- 100,000 a year, one at each panel end.
- Job: holds a 1U blank panel to the front posts of a 19-inch rack, and also fits heavier equipment cases.
- Datum: mid-height, where the panel's front plane meets its flat side; x outward, y backward, z up.
- Panel side: at x = 0, 43.5 mm high and 63.5 mm deep. M4 threads at y = 44, z = ±12.5 mm; the cases have a second pair at y = 19.
- Screws: M4 × 6, 90° countersunk head 7 mm across and 1.3 mm high, with a 0.2 mm rim. Heads must end flush.
- Post: its edge is at x = 3.8 mm. Holes at x = 11.35 ± 0.8, z = ±15.875 mm, for M6, 10-32 or 12-24 screws.
- Finished limits: x = 20.1 mm, height 43.66 mm, depth 75 mm.
- Panel load: 15 N backward, up to 1,700 N·mm bending.
- Earth passes from the screw heads to the post.
- Dry indoor air; silver front.

A side to screw to and a post to sit on, at right angles, call for an L. I bend it from 2.0 mm DC01 steel. The leg then fills 2.0 of the 3.8 mm beside the post, and the 1.3 mm countersinks keep a 0.7 mm land. The 1.5 mm inside radius ends at x = 3.5 mm, just short of the post edge.

All four holes of the case pattern are there, 4.8 mm with 7.4 mm countersinks. Symmetric about mid-height, it serves both ends turned over.

Slots of 11.5 × 7 mm take the sideways error of the posts. The bending puts at most about 86 MPa on the section across them.

A progressive die pierces, coins and bends it; then come tumbling, zinc and silver powder. The bare flange is 19.86 mm wide, which leaves 0.24 mm for three layers of coat. The rear countersinks and the flange back are masked for earth, and the zinc protects them.

The model, in CadQuery:

```python
"""Ear. Origin at mid-height where the front meets the side of the body; turned over, it is the left ear."""

import cadquery as cq

RACK_W = 482.6
RACK_PITCH_X, RACK_PITCH_Z = 465.1, 31.75
SLOT_L, SLOT_W = 11.5, 7  # for M6, 10-32 or 12-24 rack screws
COAT = 0.08  # powder, a side
HEIGHT = 43.66 - 2 * COAT
WIDTH = RACK_W - 6 * COAT  # bare: the coat adds a layer at each tip and two under each ear
BODY_W, DEPTH = 442.4, 63.5
REAR_CORNER = 4
EAR_T, EAR_R = 2, 1.5  # sheet and inside bend radius
FLANGE, FLANGE_CORNER = (WIDTH - BODY_W) / 2, 3
SLOT_X = (RACK_PITCH_X - BODY_W) / 2
HOLE_PITCH = 25
SCREW_Y = 44
SPARE_Y = SCREW_Y - HOLE_PITCH  # the front pair stays empty
HOLE_ZS = (HOLE_PITCH / 2, -HOLE_PITCH / 2)
SINK_D = 7.4  # takes the head flush
HOLE_D = 4.8  # ISO 273 for M4; leaves a land under the coined countersink

bend = EAR_R + EAR_T  # outside bend radius
ear = (
    cq.Workplane("XY")
    .moveTo(0, DEPTH)
    .lineTo(0, bend)
    .tangentArcPoint((bend, 0), relative=False)
    .lineTo(FLANGE, 0)
    .lineTo(FLANGE, EAR_T)
    .lineTo(bend, EAR_T)
    .tangentArcPoint((EAR_T, bend), relative=False)
    .lineTo(EAR_T, DEPTH)
    .close()
    .extrude(HEIGHT / 2, both=True)
)
ear = ear.edges("|X and >Y").fillet(REAR_CORNER)
ear = ear.edges("|Y and >X").fillet(FLANGE_CORNER)

# Slots on the EIA-310 holes
slots = (
    cq.Workplane("XZ")
    .pushPoints([(SLOT_X, RACK_PITCH_Z / 2), (SLOT_X, -RACK_PITCH_Z / 2)])
    .slot2D(SLOT_L, SLOT_W)
    .extrude(-EAR_T)
)
ear = ear.cut(slots)

# Countersunk holes in the leg
ear = (
    ear.copyWorkplane(cq.Workplane("YZ", origin=(EAR_T, 0, 0)))
    .pushPoints([(y, z) for y in (SPARE_Y, SCREW_Y) for z in HOLE_ZS])
    .cskHole(HOLE_D, SINK_D, 90)
)

result = ear
```
